A floor effects unit has a cover that forms its top, front and rear; this part closes the underside and both ends. Take the centre of the cover's flange underside as datum, with x rearward, y across and z up. Inside, the cover spans x ±70.5 mm and rises to z 44, with 3 mm radii in its upper corners, and it ends at y ±130. Its flanges rest on this part and offer M3 threads at (±65.5, 0 and ±114). Up to z 3.8 the cover's flanges and walls stop short, at y ±125, to let the ends of this part pass. A strut from the foot pads stands on it at x -41, over y ±87, and can bring down 400 N. Four rubber feet, 23.5 mm square, are stuck below at (±52, ±78). The two parts together must shield the electronics, on dry indoor stages, and 4,000 are wanted yearly.

Base and ends in one folded U leave no joint between them and need no tooling of their own. I use 1.5 mm DC01 steel, laser cut, folded to a 1.5 mm inside radius, brushed along the edges and powder coated. The folds are drawn with that radius inside and 3 mm outside, which keeps the sheet's full thickness round them; left square inside, they would thin to 0.9 mm and falsify the flat blank, which is worked out from the model.

The U is 140 mm deep, so 0.5 mm stays open at the front and rear. Its ends are 45 mm high and stop 0.5 mm under the cover's top. With about 0.08 mm of coat on each face the seams still close freely. The upper corners of the ends are rounded to 3 mm to follow the cover's bends.

At 257 mm wide, the ends stand 1.5 mm inside the cover's edges, which protects whatever is stuck on them. The six screw holes are 3.8 mm, giving an M3 screw 0.4 mm all round to take up folding errors. The coat by itself would insulate this part from the cover, and the two wouldn't shield together. So each screw head sits on a 3.2 mm toothed lock washer, which bites through the coat, and I ask the cover's designer to keep its six M3 threads free of paint. The base is plain elsewhere, a flat, clean face for the feet. Its bending under the strut needs a load test.

CAD program (CadQuery, mm):

```python
"""Bottom shell. Base and both side walls.

The origin is on the underside of the base, 1.5 mm below the brief's datum.
"""

import cadquery as cq

DEPTH, HEIGHT, SHEET = 144, 47, 1.5
WIDTH = 260
TOP_R, BEND_R = 3, 1.5  # inside radii
RECESS, SEAM, TOP_SEAM = 1.5, 0.5, 0.5  # side walls inside the top shell
CASE_SCREWS = [(x, y) for x in (-65.5, 65.5) for y in (-114, 0, 114)]
M3_CLEAR = 3.8  # a toothed lock washer under each head bonds the coated shell to the cover
REAR = DEPTH / 2 - SHEET
BASE_D, BASE_W, BASE_H = 2 * (REAR - SEAM), WIDTH - 2 * RECESS, HEIGHT - SHEET - TOP_SEAM

inside = (
    cq.Workplane("XY", origin=(0, 0, SHEET))
    .box(BASE_D, BASE_W - 2 * SHEET, BASE_H, centered=(True, True, False))
    .edges("|X and <Z")
    .fillet(BEND_R)
)

shell = (
    cq.Workplane("XY")
    .box(BASE_D, BASE_W, BASE_H, centered=(True, True, False))
    .edges("|X and <Z")
    .fillet(BEND_R + SHEET)
    .cut(inside)
    .edges("|Y and >Z")
    .fillet(TOP_R)
    .copyWorkplane(cq.Workplane("XY", origin=(0, 0, SHEET)))
    .pushPoints(CASE_SCREWS)
    .hole(M3_CLEAR)
)

result = shell
```
